In a ten-pole servo motor, a pack of these sheets, 125 mm long, closes the magnetic circuit round a star of twelve teeth. From the motor's axis, each tooth is 7 mm wide and ends at radius 44.82 mm, and the coil bobbins on the teeth end in flats at 43.85 mm. The pack sits in an aluminium housing bored to 100 mm and must stay tight at 155 °C under 46.9 N·m. As a safeguard, two 4 mm dowels stand 1.4 mm into that bore on one line behind a tooth. On the same line, a plastic connection ring at the pack's rear end reaches 3 mm into the pack with a peg 3.9 mm wide, whose inner side is at radius 48.53 mm. The flux alternates at 167 Hz. At 250 sheets a motor, 1.25 million are needed each year.

Flux at 167 Hz calls for thin sheet, and this quantity for a progressive die: 0.5 mm electrical steel, punched inside and then blanked.

The bore is a twelve-sided polygon, 44 mm from the axis to each flat, which leaves the bobbins 0.15 mm. Each flat has a notch 7.04 mm wide, with its floor at 44.8 mm. The tooth tips thus press in by 0.02 mm, so almost no air gap remains in the joint.

Aluminium outgrows steel by about 0.00115 mm per kelvin over 100 mm. An outside diameter of 100.18 mm therefore stays tight for some 156 K, to about 175 °C.

A keyway 4.2 mm wide takes the dowels and the peg. Its floor, at radius 48.4 mm, lies 1.6 mm inside the housing's 100 mm bore, which makes it 1.69 mm deep in the free sheet. It lies behind a tooth, where the flux parts to both sides and least of it runs round the yoke. The slot corners keep 4.5 mm of steel, more than half a tooth's width, for the half of its flux that passes there.

The model, in FreeCAD:

```python
"""Yoke lamination. A notch for each tooth, and a keyway for the housing's dowels and the connection ring's peg."""

import math

import FreeCAD as App
import Part
from FreeCAD import Vector

SHEET_T = 0.5
STATOR_D = 100
STATOR_SHRINK = 0.18
TEETH = 12
TOOTH_W = 7
YOKE_AT = 44
TOOTH_TIP = 44.8
TIP_PLAY = 0.04
YOKE_KEYWAY_W, YOKE_KEYWAY_DEPTH = 4.2, 1.6
PITCH_ANGLE = 360 / TEETH


def yoke_bore():
    corner_r = YOKE_AT / math.cos(math.radians(PITCH_ANGLE / 2))
    angles = [math.radians((i + 0.5) * PITCH_ANGLE) for i in range(TEETH)]
    points = [Vector(corner_r * math.cos(a), corner_r * math.sin(a), 0) for a in angles]
    return Part.Face(Part.makePolygon(points + points[:1]))


# The cylinder's seam is turned to -y, where the keyway removes it
lamination = Part.makeCylinder((STATOR_D + STATOR_SHRINK) / 2, SHEET_T)
lamination = lamination.rotated(Vector(0, 0, 0), Vector(0, 0, 1), -90)
lamination = lamination.cut(yoke_bore().extrude(Vector(0, 0, SHEET_T)))

notch_w = TOOTH_W + TIP_PLAY
notch = Part.makeBox(2, notch_w, SHEET_T, Vector(TOOTH_TIP - 2, -notch_w / 2, 0))
lamination = lamination.cut(
    [notch.rotated(Vector(0, 0, 0), Vector(0, 0, 1), i * PITCH_ANGLE) for i in range(TEETH)]
)

keyway = Part.makeBox(
    YOKE_KEYWAY_W,
    2 * YOKE_KEYWAY_DEPTH,
    SHEET_T,
    Vector(-YOKE_KEYWAY_W / 2, -STATOR_D / 2 - YOKE_KEYWAY_DEPTH, 0),
)
lamination = lamination.cut(keyway)

result = lamination
Part.show(result)
```
